We need a female contact for 2 mm laboratory plug pins on a solar toy. At eight per toy that is 160,000 a year.

Datum is the mouth, on the pin's axis. The pin enters 6.25 mm. It should hold with roughly 1 N, enough for a hanging lead yet easy for a child, and carry 0.6 A at 1.5 V.

The same contact serves two places. In the first it is laid sideways into a plastic pocket 3.8 mm by 2.4 mm, 6.6 deep. A way for a solder tag, 1.8 wide and centred 2 mm off the axis, goes on to 9.2 mm, and a wire is soldered there. In the second it stands on a circuit board whose top is 6.5 mm below the mouth. The board is 1.6 thick, with a 1.8 mm hole 2 mm off the axis. In both places a wall with a 2.2 mm hole for the pin reaches down to 1.5 mm below the mouth, and the contact must stay under it.

Phosphor bronze springs, conducts and solders well once tinned. At this number a stamped and folded strip is the natural form, so the contact is one piece of 0.25 mm sheet.

A flat foot lies 6.5 mm below the mouth and stops the pin at 6.25. From it two jaws 2.2 mm wide rise and lean in by 9 degrees. Free, they stand 1.6 mm apart, so a 2 mm pin spreads each by 0.2. I estimate 1.6 N a jaw, to be tested. At a friction of 0.3 that holds the pin with 2 x 1.6 x 0.3, about 1 N. The tips flare out by 30 degrees to guide the pin in.

The tag is 1.4 wide. It leaves the foot sideways, turns down 2 mm off the axis and runs 2.6 mm on. That passes the 1.6 mm board and also reaches the wire's place. A 0.6 mm eye takes the wire. The tag's bend is tight for the board's sake: with 0.75 mm inside radius its edges would meet the rim of the 1.8 mm hole and hold the foot about 0.07 mm off the board. With 0.4 mm the bend starts 1.475 mm off the axis. At the tag's edges the hole starts at 1.43 mm, so the foot lies flat.

The model, in CadQuery:

```python
"""Socket. A clip with two jaws that pinch the pin, drawn free, and a tag bent back from its foot."""

from math import cos, radians, sin
import cadquery as cq

PIN_D = 2
JACK_L, JACK_W, JACK_T, JACK_R = 6.5, 2.2, 0.25, 0.5  # a socket is a bronze clip, whose foot lies so deep behind the plug's hole
JACK_FOOT, JACK_LEAN, JACK_FLARE, JACK_TIP, JACK_PINCH = 1.6, 9, 30, 0.6, 0.2  # the pin spreads each jaw by the last, with 1.6 N
JACK_LEG = (JACK_FOOT / 2 + (2 * JACK_R + JACK_T) * cos(radians(JACK_LEAN)) - JACK_R - JACK_T - PIN_D / 2 + JACK_PINCH) / sin(radians(JACK_LEAN))
JACK_TAIL_W, JACK_TAIL_L, JACK_TAIL_AT, JACK_TAIL_R, JACK_EYE_D, JACK_EYE_AT = 1.4, 2.6, 2, 0.4, 0.6, 0.7  # its solder tag, whose bend clears the rim of the board's hole

mid_r, foot = JACK_R + JACK_T / 2, JACK_T / 2 - JACK_L
lean, flare = radians(JACK_LEAN), radians(JACK_FLARE)
jaw = (
    cq.Workplane("XZ")
    .moveTo(0, foot)
    .lineTo(JACK_FOOT / 2, foot)
    .tangentArcPoint((mid_r * cos(lean), mid_r * (1 + sin(lean))))  # knee
    .polarLine(JACK_LEG, 90 + JACK_LEAN)
    .tangentArcPoint((mid_r * (cos(lean) - cos(flare)), mid_r * (sin(lean) + sin(flare))))  # crest
    .polarLine(JACK_TIP, 90 - JACK_FLARE)
    .wire()
)
jack = (
    cq.Workplane("YZ", origin=(0, 0, foot))
    .rect(JACK_W, JACK_T)
    .sweep(jaw)
    .mirror("YZ", union=True)
)

bend_r = JACK_TAIL_R + JACK_T / 2
tag = (
    cq.Workplane("YZ")
    .moveTo(0, foot)
    .lineTo(JACK_TAIL_AT - bend_r, foot)
    .tangentArcPoint((bend_r, -bend_r))
    .lineTo(JACK_TAIL_AT, -JACK_L - JACK_TAIL_L)
    .wire()
)
jack = jack.union(cq.Workplane("XZ", origin=(0, 0, foot)).rect(JACK_TAIL_W, JACK_T).sweep(tag))

eye = (
    cq.Workplane("XZ", origin=(0, JACK_TAIL_AT, JACK_EYE_AT - JACK_L - JACK_TAIL_L))
    .circle(JACK_EYE_D / 2)
    .extrude(JACK_W / 2, both=True)
)
result = jack.cut(eye)
```
